A drone stands on two long skids, and crews replace a broken one in the field, so the same piece should fit left and right. Each skid plugs upward into two sockets whose M4 cross screws lie on one fore-and-aft line, 350 mm apart. Take that line as datum. The sockets are 9.8 mm wide along the line and 12.2 mm across it, reach 6 mm above it, and their cheeks end 10 mm below it. They lean, so that the foot lies inward, by 19 degrees. The line has to stand 50 mm above the ground. A bad landing puts the craft's whole weight, 74 N, on one leg or on a stone midway. Plan for 1,000 a year.

The worst case is the stone midway: 74 N x 350 mm / 4 = 6.5 N m. A runner 13 mm high and 12 mm thick, cored to 2.4 mm walls, then sees just under 40 MPa, with the sideways bending from its lean. That suits moulded PA6-GF30.

Two legs and the runner form one piece. The mould parts along its middle plane, with 1 degree of draft each way. The pockets all open to the outer side, between 1.8 mm ribs at 26 mm pitch, and a thin gusset fills each corner between leg and runner.

The tenons are 9.6 mm wide and have a 4.5 mm hole for the screw, formed by a pin that slides out of each end. Turned half round, the piece fits the other side. A ledge, 153 mm long, stands 8 mm out from one half of the runner, so it lies at the front on one side and at the rear on the other.

The part in CadQuery (millimetres):

```python
"""Skid. Lies on its side, midway between the wing screws' holes: X along it, Y up the legs and Z outward. The two are alike, so the ledge, toward -X, is at the left one's front and the right one's rear, looking forward."""

import math

import cadquery as cq

SPAN = 175  # from the skid's middle to the middle of each tenon
DRAFT = 1  # of the mouldings
LEAD_IN = 0.5
RIB_W = 1.8
CELL_R, FLOOR_R = 1.2, 0.8  # in a cell's corners, and round its floor
SKID_T = 12
SKID_H = 13
SKID_DROP = 51
SKID_EDGE = 1.2
SKID_WALL, SKID_RIBS, SKID_RIB_PITCH = 2.4, 12, 26  # cored out from the outer side
LEDGE_X, LEDGE_TOP, LEDGE_W = (-163, -10), -36.5, 14  # along one half; it stands out from the middle of the runner
LEDGE_H, LEDGE_BRACKET = 10.5, 7  # the runner's ribs rise under it as brackets
SKID_GUSSET = [(-4.5, -25), (-9, -39), (-32, -39)]
TENON_W, TENON_TOP, TENON_NECK = 9.6, 6, 13
LEG_OUTER = [(6, -21), (-3, -45), (-8, -SKID_DROP)]
LEG_INNER = [(-10, SKID_H - SKID_DROP), (-TENON_W / 2, -21)]
LEG_CELL = [(-2.4, -5), (2.4, -5), (2.4, -13), (3.5, -20.7), (-3, -38), (-7.5, -38), (-2.4, -21.4)]
M4_CLEAR = 4.5


def both_sides(points):
    return [*points, *[(-x, y) for x, y in reversed(points) if x]]


def shape(points):
    """The corners of a polygon, put in anticlockwise order."""
    area = sum(a[0] * b[1] - a[1] * b[0] for a, b in zip(points, [*points[1:], points[0]]))
    return points if area > 0 else points[::-1]


def ahead(points):
    return [(x, -y) for x, y in points]


def inset(points, distance):
    """The corners of an anticlockwise polygon with its sides moved in, and its corners kept sharp."""
    corners = []
    for a, b, c in zip([points[-1], *points[:-1]], points, [*points[1:], points[0]]):
        before, after = math.dist(a, b), math.dist(b, c)
        n1 = ((a[1] - b[1]) / before, (b[0] - a[0]) / before)
        n2 = ((b[1] - c[1]) / after, (c[0] - b[0]) / after)
        k = distance / (1 + n1[0] * n2[0] + n1[1] * n2[1])
        corners.append((b[0] + k * (n1[0] + n2[0]), b[1] + k * (n1[1] + n2[1])))
    return corners


def drafted(points, height):
    """A sharp-cornered block that stands on XY and narrows upward by the draft."""
    base = [cq.Vector(x, y, 0) for x, y in points]
    top = [cq.Vector(x, y, height) for x, y in inset(points, height * math.tan(math.radians(DRAFT)))]
    outlines = [base, top]
    for i in range(len(base)):
        outlines.append([base[i - 1], base[i], top[i], top[i - 1]])
    faces = [cq.Face.makeFromWires(cq.Wire.makePolygon(outline, close=True)) for outline in outlines]
    return cq.Workplane(obj=cq.Solid.makeSolid(cq.Shell.makeShell(faces)))


def cell(outline, level, depth):
    """A drafted pocket with round corners, from the plane of its mouth along its normal."""
    corners = shape(outline)
    mouth = cq.Sketch().polygon([*corners, corners[0]]).vertices().fillet(CELL_R)
    pocket = cq.Workplane(level).placeSketch(mouth).extrude(depth, taper=DRAFT)
    return pocket.faces("<Z").edges().fillet(FLOOR_R)


def skid_hollow():
    """The pockets in a skid's outer side: a row along the runner, and one in each leg."""
    low, high = SKID_WALL - SKID_DROP, SKID_H - SKID_DROP - SKID_WALL
    ribs = [(k - (SKID_RIBS - 1) / 2) * SKID_RIB_PITCH for k in range(SKID_RIBS)]
    heel, ankle = SPAN + LEG_OUTER[-1][0] - 1, SPAN + LEG_OUTER[-2][0] - 1.8
    starts = [[(-heel, low), (-ankle, high)], *[[(x + RIB_W / 2, low), (x + RIB_W / 2, high)] for x in ribs]]
    ends = [*[[(x - RIB_W / 2, low), (x - RIB_W / 2, high)] for x in ribs], [(heel, low), (ankle, high)]]
    outlines = [a[::-1] + b for a, b in zip(starts, ends)] + [[(side * (SPAN + x), y) for x, y in LEG_CELL] for side in (-1, 1)]
    level = cq.Plane(origin=(0, 0, LEDGE_W), xDir=(1, 0, 0), normal=(0, 0, -1))
    return [cell(ahead(outline), level, LEDGE_W + SKID_T / 2 - SKID_WALL) for outline in outlines]


w, hollow = TENON_W / 2, skid_hollow()
leg = [(SPAN + x, y) for x, y in (*LEG_INNER, (-w, TENON_TOP), (w, TENON_TOP), (w, -TENON_NECK), *LEG_OUTER)]
start, end = LEDGE_X

skid = (
    drafted(shape(both_sides(leg)), SKID_T / 2)
    .faces(">Z")
    .edges()
    .chamfer(SKID_EDGE)
    .mirror("XY", union=True)
)

# the ledge
ledge = (
    cq.Workplane("XY")
    .center((start + end) / 2, LEDGE_TOP - LEDGE_H / 2)
    .rect(end - start, LEDGE_H)
    .extrude(LEDGE_W, taper=DRAFT)
    .faces(">Z")
    .edges("<Y")
    .chamfer(LEDGE_BRACKET)
)
skid = skid.union(ledge)

for side in (-1, 1):
    gusset = shape([(side * (SPAN + x), y) for x, y in SKID_GUSSET])
    skid = skid.union(cq.Workplane("XY").polyline(gusset).close().extrude(SKID_WALL))

for pocket in hollow:
    skid = skid.cut(pocket)

for side, plane in ((-1, "ZY"), (1, "YZ")):
    skid = (
        skid.copyWorkplane(cq.Workplane(plane, origin=(side * (SPAN + w), 0, 0)))
        .pushPoints([(0, 0)])
        .cskHole(M4_CLEAR, M4_CLEAR + 2 * LEAD_IN, 90, depth=TENON_W + 1)
    )

result = skid
```
